Two nylon links in the ball of a prosthetic foot are held together only by a cord and a pair of these stretchy ties, which must keep the joint closed with between 1 and 2 N each when it is straight. Each tie passes through 2.7 mm bores in both links and bears on seats at their far ends, 15.1 mm apart in the straight joint; the joint turns about a point 6.1 mm above the bores, and the way from seat to seat grows to about 21.6 mm at the usual 52 degrees and 23.0 mm at the extreme of 65. Behind the seats are pockets with 4.1 mm of room round the bore's axis, open to the link's side and underneath, 7.4 mm long in the front link and 8 mm in the rear one, the pull at 52 degrees should stay near 5 N, and 200 ties a year must stand water, sunlight and grit and be replaceable by hand.

EPDM stands water and sunlight, and moulding gives waist and ends in one piece.

The free length between the seating faces is 13 mm. The straight joint stretches it by 2.1 mm, or 16%, for about 1.7 N in EPDM of about 65 Shore A. At 52 degrees the stretch is 8.6 mm, or 66%, and 5 N on the 1.8 mm waist is 2.0 MPa. At 65 degrees it reaches 77%, which the rubber still bears.

The waist has 0.45 mm of room all round in the bores. Each end is a cone, 3.8 mm across at the face that seats on the link and tapering away from the joint over 3.4 mm. It can therefore be drawn through a 2.7 mm bore thin end first, and then opens out and holds. The front cone has a thin tail of 2.2 mm, which fits the pocket. Such a tail is too short to pull by: the bore in each link is 7.5 mm, and even with a tail of 3.7 mm the cone jams while the tip is still 2.3 mm inside. The rear tail is therefore a lead 30 mm long and 1.8 mm thick. It goes in from the front link's pocket, and 16 mm of it stand out behind the rear link's bore when the cone begins to jam in the front one. It pulls its cone through both links and is then snipped off 3 mm behind the cone, so that cone and stub take 6.4 mm of the 8 mm pocket.

The tie is moulded with the joint's 52 degree bend, which its own pull straightens when the joint closes.

The part in build123d (millimetres):

```python
"""Ball elastic."""

import functools
import math
from build123d import *

FACE, FACE_GAP = 7, 0.1  # from a screw to the link's flat end face; two faces meet when their joint is straight
JOINT_SPAN, WIDE_SPAN = 2 * FACE + FACE_GAP, 15.1  # between the screws on both sides of a joint; the ball and heel joints are the wide ones
KNUCKLE = (3.3, 0.5)
LUG_Z = 5.6
WAIST_D, CONE_D, CONE_L, TAIL_L = 1.8, 3.8, 3.4, 2.2
LEAD_L = 30  # the rear tail, which pulls its cone through both links and is then snipped off 3 mm behind the cone
BALL_ELASTIC_FREE = 13
BALL_CONE_SINK = 1.5
ELASTIC_BEND_R = 1.4
BALL_BEND = 52
BALL_POLE = KNUCKLE


def at(x, z, angle=0, y=0):
    """A place in the foot's fore-and-aft plane; a positive angle raises the heel end."""
    return Pos(x, y, z) * Rot(0, -angle, 0)


def xz(place, x=0, z=0):
    p = (place * Pos(x, 0, z)).position
    return p.X, p.Z


def bearing(a, b):
    return math.degrees(math.atan2(b[1] - a[1], b[0] - a[0]))


def across(pole, bend, span=JOINT_SPAN):
    """From the rear screw of a link, over a bent joint, to the front screw of the next."""
    return at(*pole, bend) * at(span - pole[0], -pole[1])


WIDE_FACE = (WIDE_SPAN - FACE_GAP) / 2


def elastic_end(seat, sink, tail=TAIL_L):
    """The cone that seats on a lug, and its tail."""
    with Locations(seat * Rot(0, 90, 0) * Pos(0, 0, -sink)):
        Cone(CONE_D / 2, WAIST_D / 2, CONE_L, align=(Align.CENTER, Align.CENTER, Align.MIN))
        Cylinder(WAIST_D / 2, CONE_L + tail, align=(Align.CENTER, Align.CENTER, Align.MIN))


def elastic(free, sink, *path):
    """As moulded, along its path from seat to seat through the mouths of the two lugs."""
    with BuildPart() as part:
        with BuildLine(Plane.XZ) as way:
            FilletPolyline(*path, radius=ELASTIC_BEND_R) if len(path) > 2 else Line(*path)
        with BuildSketch(Plane(way.wire() @ 0, z_dir=way.wire() % 0)):
            Circle(WAIST_D / 2)
        sweep(path=way.wire())
        elastic_end(at(*path[0], bearing(path[1], path[0])), sink)
        elastic_end(at(*path[-1], bearing(path[-2], path[-1])), way.wire().length - free - sink, LEAD_L)
    return part.part


@functools.cache
def make_ball_elastic():
    """Fitted, it is 2.1 mm stretched in the straight joint and 8.6 at 52 degrees, where it pulls 5 N.

    The origin lies on the front link's rear screw, 5.6 mm above that link's seat, with x toward the rear link and z up.
    The tie is drawn unstretched, so its cones lie 1.5 and 7.1 mm short of their seats, toward the joint."""
    # It is moulded with the joint's bend, which its own pull straightens
    behind = across(BALL_POLE, BALL_BEND, WIDE_SPAN)
    return elastic(BALL_ELASTIC_FREE, BALL_CONE_SINK, (0, -LUG_Z), (WIDE_FACE + 0.3, -LUG_Z), xz(behind, -WIDE_FACE - 0.3, -LUG_Z), xz(behind, 0, -LUG_Z))


result = make_ball_elastic()
```
